- One per pole of a three-phase breaker: the fixed pivot on which the pole's crank swings.
- Two steel cheeks, each 4 mm thick, carry it in 16 mm holes. Their outer faces, the datum for its length, are 53 mm apart.
- Between them turns a bronze hub, 44 mm long with a 16 mm bore.
- Load: 2,080 N downward from the contact spring while closed, for years at a time. Nothing pushes along the axis.
- The crank swings up to 41°, 10,000 times, in grease.
- The pin goes in from the front on the bench, and must come out again for service without damage to the cheeks.
- It works inside a closed box at −40 to +40 °C.
- 1,800 a year.

A plain headed pin does this job, turned from C45 bar. The shank is 15.95 mm across over its whole working length, so it slides through cheeks and hub alike.

If all the load came at the middle of the 49 mm between the cheeks' centres, the pin would bend with 2,080 × 49 / 4 = 25.5 N m, or 64 MPa. That is low for C45. On the bronze the pressure is 2,080 / (16 × 44) = 3 MPa, which suits a greased pivot.

As nothing pushes it endways, a head 20 mm across and 2 mm thick holds one side, and an E-clip in a 12 mm groove the other. The clip pulls off for service. The groove begins 53.2 mm from the head, which leaves 0.2 mm of play, so the clip never squeezes the cheeks onto the hub. Beyond the groove the pin goes on for 2 mm to back the clip.

The part in CadQuery (millimetres):

```python
"""Pivot pin."""

import cadquery as cq

RUN = 0.05
END_PLAY = 0.2
EDGE = 0.5
PIVOT_D = 16
PIN_HEAD = 2
CHEEK_Y = 26.5
CLIPS = {8: (6, 12, 0.7), 10: (8, 16, 1), 12: (9, 18.5, 1.1), 16: (12, 23, 1.3)}  # shaft: groove, outside, thickness

diameter = PIVOT_D
grip = 2 * CHEEK_Y
play = RUN
groove, outside, thickness = CLIPS[diameter]

# head and shaft, both ends chamfered
pin = (
    cq.Workplane("XY")
    .circle((diameter + 4) / 2)
    .extrude(-PIN_HEAD)
    .union(cq.Workplane("XY").circle((diameter - play) / 2).extrude(grip + 3.5))
    .faces("<Z or >Z")
    .edges()
    .chamfer(EDGE)
)

# groove of the clip
clip_groove = (
    cq.Workplane("XY", origin=(0, 0, grip + END_PLAY))
    .circle(outside / 2)
    .circle(groove / 2)
    .extrude(thickness + RUN)
)

result = pin.cut(clip_groove)
```
